- Soft facing for the fingers on a bar clamp's trigger.
- Datum: x rearward from the trigger's pivot, y up from the bar's centre line, in mm.
- It lies on a glass-filled nylon lever, 12.2 mm thick under the facing. The lever's front runs through (-16.6, -40.5), (-15.8, -49.5), (-18.8, -63.5), (-18.8, -70.5), (-23.1, -82) and (-24.4, -88).
- It may reach back to a smooth line through (-15.8, -32.3), (-9.8, -57.5), (-15.6, -85.2) and (-23.8, -95.1). Behind that, the lever swings into the handle.
- The lever is hollow and open to the rear.
- Fingers pull rearward with up to 300 N in all, many times per job.
- Oily or gluey hands, 5 to 40 °C.
- Quantity: 100,000 a year.

Fingers pull hard on a narrow lever, so the facing has to spread the load round the edges as well as the front. I mould TPE directly over the nylon as a second shot. The bond holds it without glue, and a slide in the lever's hollow backs the walls against the melt.

The skin is 1.4 mm thick and wraps the front and both flanks, which brings the lever to 15 mm across with rounded edges. An even thickness follows the lever's wavy front, leaving three shallow finger hollows at about y -49, -70 and -88. They are only 1 to 2 mm deep, so hands of different sizes can still settle between them.

The facing stops at the given line with a full-thickness step. The mould seals on bare nylon there, and no soft edge reaches the part that enters the handle, where it could rub and peel.

The part in FreeCAD (millimetres):

```python
"""Trigger grip."""

import FreeCAD as App
import Part
from FreeCAD import Vector
from math import cos, radians, sin, tan

DRAFT = 1
GRIP_T = 1.4  # soft skin on handle and trigger
TRIGGER_HALF = 7.5
TRIGGER = [(-8, -18, 1), (-11.7, -24, 1), (-16, -30, 1.5), (-18.3, -34, 3), (-18, -40.5, 5), (-17.2, -49.5, 6.5), (-18.6, -57.5, 6.5),
           (-20.2, -63.5, 6.5), (-20.2, -70.5, 6.5), (-21.8, -77, 6.5), (-24.6, -82, 6.5), (-25.9, -88, 6.5), (-28.8, -93, 6),
           (-32.5, -98, 5), (-36, -104, 4), (-37, -108.5, 3), (-33, -111.5, 2), (-25, -110, 1.5), (-17, -104, 1), (-9, -90, 1),
           (-3, -73, 1), (0.5, -60, 1), (3, -45, 1), (5.5, -37.5, 1), (11, -32, 1), (12, -28.5, 1), (1, -23, 1)]
TRIGGER_ZONE = [(-24, -29.5), (-15.5, -32, 3), (-7.5, -57.5, 55), (-15, -85.5, 30), (-23.5, -96, 6), (-39, -93.5), (-39, -29.5)]


def prism(corners, z0, z1, angle=DRAFT):
    """A wall, rib or pocket from its convex outline."""
    outlines = []
    for z, inset in ((z0, 0), (z1, abs(z1 - z0) * tan(radians(angle)))):
        bends = []
        for before, (x, y, *radius), after in zip([corners[-1], *corners], corners, [*corners[1:], corners[0]]):
            corner = Vector(x, y, z)
            u = (Vector(before[0], before[1], z) - corner).normalize()
            v = (Vector(after[0], after[1], z) - corner).normalize()
            inward = (u + v).normalize()
            half_angle = u.getAngle(v) / 2
            corner = corner + inward * (inset / sin(half_angle))
            if radius:
                r = radius[0] - inset
                bends.append([corner + u * (r / tan(half_angle)),
                              corner + inward * (r / sin(half_angle) - r),
                              corner + v * (r / tan(half_angle))])
            else:
                bends.append([corner])
        edges = []
        for bend, following in zip(bends, [*bends[1:], bends[0]]):
            if len(bend) == 3:
                edges.append(Part.Arc(*bend).toShape())
            edges.append(Part.makeLine(bend[-1], following[0]))
        outlines.append(Part.Wire(edges))
    return Part.makeLoft(outlines, True, True)


def spline(points, start, end, knots):
    """A cubic spline that passes the points at the given knots, with the given derivatives at its ends."""
    poles = [points[0], points[0] + start * ((knots[1] - knots[0]) / 3), *points[1:-1],
             points[-1] - end * ((knots[-1] - knots[-2]) / 3), points[-1]]
    padded = [knots[0], *knots, knots[-1]]
    # the inner poles settle by iteration
    for _ in range(60):
        for i in range(1, len(points) - 1):
            a, b, c, d, e = padded[i - 1:i + 4]
            left = (d - c) ** 2 / ((d - b) * (d - a))
            right = (c - b) ** 2 / ((d - b) * (e - b))
            poles[i + 1] = (points[i] - poles[i] * left - poles[i + 2] * right) * (1 / (1 - left - right))
    curve = Part.BSplineCurve()
    curve.buildFromPolesMultsKnots(poles, [4] + [1] * (len(points) - 2) + [4], knots, False, 3)
    return curve.toShape()


def pillow(rows, half, inset=0):
    """The upper half of a hand grip: an anticlockwise outline that rounds over into a flat side. With inset, what lies so far under its surface."""
    points = [Vector(x, y, 0) for x, y, _ in rows]
    steps = [b - a for a, b in zip(points, points[1:])]
    along = [(a * (b.Length / a.Length) + b * (a.Length / b.Length)).normalize()
             for a, b in zip([steps[0], *steps], [*steps, steps[-1]])]
    run, levels = [0.0], []
    for s in steps:
        run.append(run[-1] + s.Length)
    for angle in range(0, 81, 16):
        z, over = half * sin(radians(angle)) / sin(radians(80)), 1 - cos(radians(angle))
        depths = [inset + z * tan(radians(1.5 * DRAFT)) + over * max(r - inset, 0.5) for *_, r in rows]
        ring = [p + Vector(-t.y * d, t.x * d, z) for p, t, d in zip(points, along, depths)]
        curves = [spline(ring[k:k + 6], along[k], along[k:k + 6][-1], run[k:k + 6])
                  for k in range(0, len(steps), 5)]
        levels.append(Part.Wire([*curves, Part.makeLine(ring[-1], ring[0])]))
    return Part.makeLoft(levels, True, False, False, 8)


def skin(rows, half, zone):
    """The room of a soft grip: all within the zone that lies outside the rigid piece."""
    return prism(zone, half + 1, -1).cut(pillow(rows, half - GRIP_T, GRIP_T))


upper = pillow(TRIGGER, TRIGGER_HALF).common(skin(TRIGGER, TRIGGER_HALF, TRIGGER_ZONE))
grip = upper.fuse(upper.mirror(Vector(0, 0, 0), Vector(0, 0, 1)))

result = grip
Part.show(result)
```
